A toy robot rests on two driven wheels and, at the front, on this free roller. When the robot spins on the spot, it turns about a point 16.2 mm behind the roller, which is then dragged sideways.

Measured from the roller's axis and its middle:

- a fixed steel pin, 1.5 mm in diameter, 3.5 mm above the floor;
- fork faces 2.95 mm to each side;
- housing walls 3.9 mm above and behind.

It carries at most 0.5 N in use and must survive falls from 850 mm. It runs dry, on tables and smooth floors, and should neither mark them nor squeak. 200,000 a year.

Sideways dragging matters more here than rolling, so the roller should slip easily. Acetal slides well on smooth floors and runs dry on a steel pin. A rubber-tyred roller would grip and hinder the spin.

The axis height fixes the diameter at 7 mm, which leaves 0.4 mm to the housing. The tread is 3 mm wide and crowned, falling by 0.5 mm to each edge. It touches the floor only near its middle, and no sharp edge digs in when it slides.

Narrow hubs, 3.4 mm across, reach out to 2.8 mm on each side. They keep the tread centred in the fork with 0.15 mm of play, and rub at a small radius. The bore is 1.7 mm, loose enough to turn freely with dust in it.

It is injection moulded in one piece, in halves that part on the crown, where the diameter is largest. The parting line thus runs where the roller touches the floor, and a sharp ridge there would scrape when it slides sideways. Flash and step may be 0.05 mm at most, and the rollers are tumbled to round them off.

CAD program (FreeCAD, mm):

```python
"""Roller. Its axis is drawn along z, with the origin at its middle; in the robot the axis lies level, from left to right."""

import FreeCAD as App
import Part
from FreeCAD import Vector

LOOSE = 0.2
ROLLER_D = 7
ROLLER_W = 3
ROLLER_PIN_D = 1.5
FORK_X = 2.95

hub, end = 1.7, FORK_X - 0.15
side = [((ROLLER_PIN_D + LOOSE) / 2, end), (hub, end), (hub + 0.05, ROLLER_W / 2), (ROLLER_D / 2 - 0.5, ROLLER_W / 2)]
points = [Vector(r, 0, z) for r, z in side[::-1]] + [Vector(r, 0, -z) for r, z in side]
outline = Part.makePolygon(points)
tread = Part.Arc(points[-1], Vector(ROLLER_D / 2, 0, 0), points[0]).toShape()
profile = Part.Face(Part.Wire(outline.Edges + [tread]))
roller = profile.revolve(Vector(0, 0, 0), Vector(0, 0, 1), 360)

result = roller
Part.show(result)
```
